We need the top of a steel pedestal that carries a palletizing robot. Take the robot's standing face as datum, z = 0, and the pedestal's axis as centre.

- Above: the robot's base bears only outside a 700 mm circle. Eight M24 bolts hold it, on an 800 mm circle at 37.5° and 52.5° in each quarter, and reach 34 mm below the datum. At 37.5° and 217.5° the base has sockets 36 mm across and 11 mm deep for locating sleeves 18 mm long. Within 190 mm of the axis, screw heads hang to 1 mm above the datum, and water drains there.
- Below: a rolled shell, 960 mm outside with an 8 mm wall, is welded on.

An emergency stop pulls a bolt with up to 14.4 kN. The site is indoors, with dust and splashes. We build 1,000 a year.

The plate must carry bolt pull from the 800 mm circle out to the shell, 76 mm further out, and give the robot a flat seat.

I flame-cut it from 40 mm S235, which welds well to the shell. Only the ring outside 690 mm is faced, by 1 mm, since the robot touches nowhere else. That leaves 39 mm. A bolt's share of the plate, about 104 mm wide, then sees 14,400 × 76 / (104 × 39² / 6) = 42 MPa.

The M24 threads go right through. At the two sleeves, 8 mm deep seats leave 26 mm of engaged thread, still more than one diameter. Sockets and seats give 19 mm for the 18 mm sleeves, so these never hold the robot off its face.

A 600 mm opening clears the screw heads, lets water through and saves about 89 kg. Four 8 mm holes on a 640 mm circle, inside the faced ring, clamp the plate to the mill.

The part in CadQuery (millimetres):

```python
"""Pedestal top."""

import math
import cadquery as cq

LEAD_IN = 0.8
EDGE_BREAK = 0.3


def polar(r, angle):
    return r * math.cos(math.radians(angle)), r * math.sin(math.radians(angle))


def spaced(count, first=0):
    return [first + 360 * k / count for k in range(count)]


PEDESTAL_D = 960
PEDESTAL_TOP = 39
PEDESTAL_FACING = 1
PEDESTAL_TOP_BORE = 600
PEDESTAL_UNFACED_D = 690
CLAMP_D = 8  # holes by which large pieces are screwed to the machine's table
CLAMP_CIRCLE = 640
FOOT_CIRCLE, FOOT_ANGLES = 800, [q + a for q in spaced(4) for a in (37.5, 52.5)]
GUIDE_ANGLES = FOOT_ANGLES[::4]
GUIDE_D = 36
GUIDE_DEPTH = 8
TAP_D = 24

top = (
    cq.Workplane("XY")
    .circle(PEDESTAL_D / 2)
    .extrude(-PEDESTAL_TOP)
    .edges("%CIRCLE")
    .chamfer(EDGE_BREAK)
)
top = top.union(cq.Workplane("XY").circle(PEDESTAL_UNFACED_D / 2).extrude(PEDESTAL_FACING))

# Plain and tapped through holes
top = (
    top.copyWorkplane(cq.Workplane("XY", origin=(0, 0, PEDESTAL_FACING)))
    .pushPoints([(0, 0)])
    .hole(PEDESTAL_TOP_BORE)
    .pushPoints([polar(FOOT_CIRCLE / 2, a) for a in FOOT_ANGLES])
    .hole(TAP_D)
    .pushPoints([polar(CLAMP_CIRCLE / 2, a) for a in spaced(4)])
    .hole(CLAMP_D)
)

# Seats, each with its lead-in
top = (
    top.copyWorkplane(cq.Workplane("XY"))
    .pushPoints([polar(FOOT_CIRCLE / 2, a) for a in GUIDE_ANGLES])
    .cskHole(GUIDE_D, GUIDE_D + 2 * LEAD_IN, 90, depth=GUIDE_DEPTH)
)

result = top
```
